On the middle pin of a very small servo runs a double gear, and that's the part I need from you. The pin is steel, 1.0 mm, fixed. Heights are from the deck at z = 0.

It rests on a pad, 1.8 across, at z 0.1. Round the pad the deck is sunk by 0.1 out to radius 1.85. Another gear on the same pin rests on top of yours at z 1.9.

Input: a 12-tooth pinion 4.19 mm away, module 0.16, 20°, shift 0.4, tips 2.38, z 0.1 to 1.0; ratio 40:12, backlash 0.03. Output: a 31-tooth wheel 4.15 away, module 0.2, 20°, tips 6.56, z 1.0 to 1.7; ratio 3.1:1, backlash 0.02, shifted to suit yours.

A further wheel turns over the input side from z 1.0 up. Stall torque is 2 mN m, speed 3,100 rpm, greased. 300,000 a year.

The height is settled by the neighbours: a 40-tooth wheel 0.7 wide at the bottom, and a 10-tooth pinion 1.1 long that ends at z 1.9. The 31-tooth wheel then runs with 0.2 mm above and below it.

The thin spot is the pinion. Its root circle is 1.64 across and the bore 1.025, which leaves a 0.31 mm wall. PA6 fills that, and one moulding keeps wheel and pinion concentric. Cutting the pinion would need run-out beside the wheel, where there is none.

The 0.025 of play on the pin is small, because the fine input teeth can't bear more. Roots clear the mating tips by 0.35 modules at the wheel and 0.25 at the pinion.

The gate goes in the wheel's underside at radius 1.4, outside the pad. A well 0.3 deep, over the sunk deck, gives its scar 0.5 mm of room.

CAD program (CadQuery, mm):

```python
"""Gear 2, counted from the motor. Here z = 0 is the wheel's underside, which lies at z 0.1 above the deck."""

import math
import cadquery as cq

lead_in = 0.15


class Mesh:
    def __init__(self, module, pinion, wheel, centres, pressure_angle, pinion_shift, pinion_d, wheel_d, backlash, root_clearance):
        self.module = module
        self.pinion = pinion
        self.wheel = wheel
        self.centres = centres
        self.pressure_angle = pressure_angle
        self.pinion_shift = pinion_shift
        self.pinion_d = pinion_d
        self.wheel_d = wheel_d
        self.backlash = backlash
        self.root_clearance = root_clearance


stack_centres = 4.15
meshes = [Mesh(0.15, 10, 31, 3.1, 20, 0.5, 1.94, 4.85, 0.03, 0.35),
          Mesh(0.16, 12, 40, 4.19, 20, 0.4, 2.38, 6.66, 0.03, 0.35),
          Mesh(0.2, 10, 31, stack_centres, 20, 0.4, 2.54, 6.56, 0.02, 0.25),
          Mesh(0.18, 12, 34, stack_centres, 25, 0.18, 2.6, 6.46, 0.02, 0.18),
          Mesh(0.25, 9, 24, stack_centres, 25, 0.23, 2.85, 6.48, 0.025, 0.18)]


def step(start, length, angle):
    return (start[0] + length * math.cos(math.radians(angle)), start[1] + length * math.sin(math.radians(angle)))


fast_play = 0.025  # gears 1 and 2 have the finest teeth, which bear less play
wheel_gap = 0.2  # between wheels that overlap, more than their end float
gate_r, gate_well_d, gate_floor_d, gate_well_depth = 1.4, 0.9, 0.6, 0.3  # each wheel's gate scar lies sunk in a well
gear2_wheel = 0.7
gear3_wheel = 0.7
gear2_pinion = gear3_wheel + 2 * wheel_gap
centre_pin_d = 1


def bore(d, depth, mouth=lead_in):
    """A hole that runs up from z = 0, with a lead-in at its mouth."""
    return (
        cq.Workplane("XZ")
        .polyline([(0, 0), (d / 2 + mouth, 0), (d / 2, mouth), (d / 2, depth), (0, depth)])
        .close()
        .revolve(360, (0, 0, 0), (0, 1, 0))
    )


def involute(angle):
    return math.tan(angle) - angle


def teeth_outline(mesh, teeth, shift, tip_d, mate_d):
    """Involute teeth, the first on +x. Each root is one arc, tangent to both flanks, that clears the tips of the mate."""
    angle = math.radians(mesh.pressure_angle)
    base_r = mesh.module * teeth / 2 * math.cos(angle)
    root_r = mesh.centres - mate_d / 2 - mesh.root_clearance * mesh.module

    def roll(r):
        return math.acos(min(1, base_r / r))

    def half_tooth(r):
        return (math.pi / 2 + 2 * shift * math.tan(angle)) / teeth + involute(angle) - involute(roll(r))

    def flank(r, side, tooth=0):
        return step((0, 0), r, 360 * tooth / teeth + side * math.degrees(half_tooth(r)))

    foot_r = root_r  # where the root's arc leaves the flank
    for _ in range(30):
        half_gap = math.pi / teeth - half_tooth(foot_r)
        lean = half_gap + roll(foot_r)
        bottom_r = foot_r * (math.cos(half_gap) - math.sin(half_gap) * (1 - math.sin(lean)) / math.cos(lean))
        foot_r += (root_r - bottom_r) / 2
    radii = [base_r / math.cos(roll(foot_r) + (roll(tip_d / 2) - roll(foot_r)) * k / 8) for k in range(9)]
    outline = cq.Workplane("XY").moveTo(*flank(foot_r, -1))
    for k in range(teeth):
        if foot_r < base_r:
            outline = outline.lineTo(*flank(base_r, -1, k))
        outline = (
            outline.spline([flank(r, -1, k) for r in radii[1:]], includeCurrent=True)
            .lineTo(*flank(tip_d / 2, 1, k))
            .spline([flank(r, 1, k) for r in radii[-2::-1]], includeCurrent=True)
        )
        if foot_r < base_r:
            outline = outline.lineTo(*flank(foot_r, 1, k))
        outline = outline.threePointArc(step((0, 0), root_r, 360 * (k + 0.5) / teeth), flank(foot_r, -1, k + 1))
    return outline.close()


def wheel_outline(mesh):
    """The wheel's shift is what leaves the mesh its backlash at its centres."""
    angle, teeth = math.radians(mesh.pressure_angle), mesh.pinion + mesh.wheel
    working_angle = math.acos(mesh.module * teeth / 2 * math.cos(angle) / mesh.centres)
    tight_shifts = (involute(working_angle) - involute(angle)) * teeth / (2 * math.tan(angle))
    shift = tight_shifts - mesh.pinion_shift - mesh.backlash / (2 * mesh.module * math.sin(angle))
    return teeth_outline(mesh, mesh.wheel, shift, mesh.wheel_d, mesh.pinion_d)


def pinion_outline(mesh):
    return teeth_outline(mesh, mesh.pinion, mesh.pinion_shift, mesh.pinion_d, mesh.wheel_d)


driven = meshes[1]
wheel_h = gear2_wheel
driving = meshes[2]
pinion_height = gear2_pinion
axle_d = centre_pin_d
play = fast_play
well_r = gate_r

wheel, pinion = wheel_outline(driven), pinion_outline(driving)
top, tip_r = wheel_h + pinion_height, driving.pinion_d / 2
tip_chamfer = (  # the pinion's tips are chamfered to slide into mesh
    cq.Workplane("XZ")
    .polyline([(tip_r - lead_in, top), (tip_r + lead_in, top - 2 * lead_in), (tip_r + lead_in, top)])
    .close()
    .revolve(360, (0, 0, 0), (0, 1, 0))
)
gate_well = cq.Solid.makeCone(gate_well_d / 2, gate_floor_d / 2, gate_well_depth, pnt=cq.Vector(well_r, 0, 0))

result = (
    wheel.extrude(wheel_h)
    .union(pinion.extrude(top))
    .cut(tip_chamfer)
    .cut(bore(axle_d + play, top))
    .cut(cq.Workplane(obj=gate_well))
)
```
